This M5 screw, pitch 0.8 mm, closes a box terminal at 3 Nm. Its tip bears on a copper tongue, and it draws a steel cage with 4 mm of tapped thread forward, away from the tongue. All distances are from the tongue's front face. The cage's front moves from 5.75 mm to 15.1 mm, and at the end it must still run on full thread. With the terminal open, the tip has to stand 1.7 mm off the tongue to admit a comb pin. The head must then still be held in by a plastic shoulder, whose 6.4 mm driver hole begins at 20.7 mm; the bore for the head is 9.7 mm across. Fitters use a size 2 cross driver. The thrust is 3.3 kN, and 1.2 million screws are needed a year.

A standard M5 x 16 fails on length: less 1.2 mm of run-out it has 14.8 mm of full thread, and the cage needs 15.1 mm. The shoulder leaves no room for the next length up. So this is a special, 16.7 mm long under the head, with 15.5 mm of full thread.

The head is 9.5 mm across and only 3 mm high. Its dome, of 8 mm radius, meets the rim of the driver hole when the terminal is open. The cross recess is 2.5 mm deep, and its conical core centres the driver. It ends only 0.5 mm above the head's underside, so a torque test must prove that place.

With all thrust and torque on the 4.0 mm thread root, compression is 263 MPa and shear 239 MPa, together about 490 MPa. Class 10.9 bears about 900 MPa. The screw is cold headed from 23MnB4, thread rolled, hardened to 35 HRC and zinc plated. A 0.6 mm chamfer at the tip starts it in the cage.

CAD program (build123d, mm):

```python
"""Terminal screw. A special: its low head leaves room for the thread that shuts the cage on the thinnest wire

The origin is on the screw's axis at the head's underside, and Z points forward; the tip, which bears on the tongue, is at Z = -16.7.
"""

from math import sqrt
from build123d import *

PLAY = 0.1
THREAD = 5
THREAD_PITCH = 0.8
SCREW_L = 16.7
POINT = 0.6
BLANK_D, RUN_OUT, HEAD_FILLET = THREAD - 0.65 * THREAD_PITCH, 1.5 * THREAD_PITCH, 0.2  # the shut cage stays clear of the run-out
HEAD_D, HEAD_H, HEAD_R, CROSS_L, CROSS_W, CROSS_CORE, CROSS_DEEP = 9.5, 3, 8, 4.9, 1, 2.3, 2.5  # low pan head, for an ISO 8764 driver of size 2

with BuildPart() as screw:
    with BuildSketch(Plane.XZ) as half:
        with BuildLine():
            r, neck, rim = THREAD / 2, BLANK_D / 2, (HEAD_D / 2, HEAD_H - HEAD_R + sqrt(HEAD_R**2 - HEAD_D**2 / 4))
            Polyline((0, HEAD_H), (0, -SCREW_L), (r - POINT, -SCREW_L), (r, POINT - SCREW_L), (r, -RUN_OUT), (neck, -RUN_OUT), (neck, 0), (HEAD_D / 2, 0), rim)
            TangentArc((0, HEAD_H), rim, tangent=(1, 0))
        make_face()
        fillet(half.vertices().filter_by_position(Axis.Y, -PLAY, PLAY), HEAD_FILLET)
    revolve(axis=Axis.Z)
    floor = HEAD_H - CROSS_DEEP
    with BuildSketch(Plane.XY.offset(floor)):  # cross recess; its wings end upright
        Rectangle(CROSS_L, CROSS_W)
        Rectangle(CROSS_W, CROSS_L)
    extrude(amount=CROSS_DEEP, mode=Mode.SUBTRACT)
    with Locations((0, 0, floor + CROSS_DEEP / 2)):  # its conical core centres the driver
        Cone(CROSS_CORE / 2 - 0.3, CROSS_CORE / 2 + 0.3, CROSS_DEEP, mode=Mode.SUBTRACT)

result = screw.part
```
